A cable-chain trough runs above a gantry's runway on brackets that are clamped to the beam, so that the beam itself needs no holes for them. This is the bracket's foot. Datum: the beam's middle; x outward.

- Above: the beam's flat lower flange, 150 mm wide. Two toe clamps, one on each side, pull this piece up against it with M10 bolts at x = ±90, 70 mm apart along the beam. The clamps are 110 mm long, and their heels stand on this piece from x = ±98 to ±105. The bolts reach 10 mm or a little less into it.
- A 50 mm square upright tube, closed at its top, is welded on at x = 135.
- Load: 300 N from trough, chain and cables, centred at x = 50, high above.
- It must slide along the beam to miss the braces.
- Room: 200 mm outward, 130 mm inward.
- 216 a year.

The job is a strap under the beam, so it is a plain rectangle of S235, 280 × 110 mm, from 110 mm inward to 170 mm outward. It is laser-cut, drilled in a jig and painted with its bracket.

The four bolt holes are threaded in the strap, so nobody has to hold nuts under the beam. That settles the thickness: 12 mm takes the bolts' whole reach. Strength is ample. The load sits 85 mm inside the upright, which makes 300 × 85 = 25.5 N m. Across a bolt row 90 mm of width remains, or 2,160 mm³, so the stress stays under 12 MPa.

The bolts clear the flange's edge by 10 mm, and the bracket can slide along the beam before it is tightened. An 11 mm hole under the upright vents the otherwise closed tube during welding.

The model, in CadQuery:

```python
"""Bracket arm."""

import cadquery as cq

CLEAR = {4: 4.5, 5: 5.5, 6: 6.6, 8: 9, 10: 11, 12: 13.5, 16: 17.5, 20: 22}  # ISO 273, medium
BRACKET_ARM, BRACKET_ARM_T, BRACKET_BOLTS = (-110, 170, 110), 12, (180, 70)
UPRIGHT_OUT = 135

inner, outer, w = BRACKET_ARM
result = (
    cq.Workplane("XY")
    .center((inner + outer) / 2, 0)
    .rect(outer - inner, w)
    .extrude(BRACKET_ARM_T)
    .copyWorkplane(cq.Workplane("XY"))
    .rarray(*BRACKET_BOLTS, 2, 2)
    .circle(10 / 2)
    .cutThruAll()
    .copyWorkplane(cq.Workplane("XY"))
    .pushPoints([(UPRIGHT_OUT, 0)])
    .circle(CLEAR[10] / 2)  # vent
    .cutThruAll()
)
```
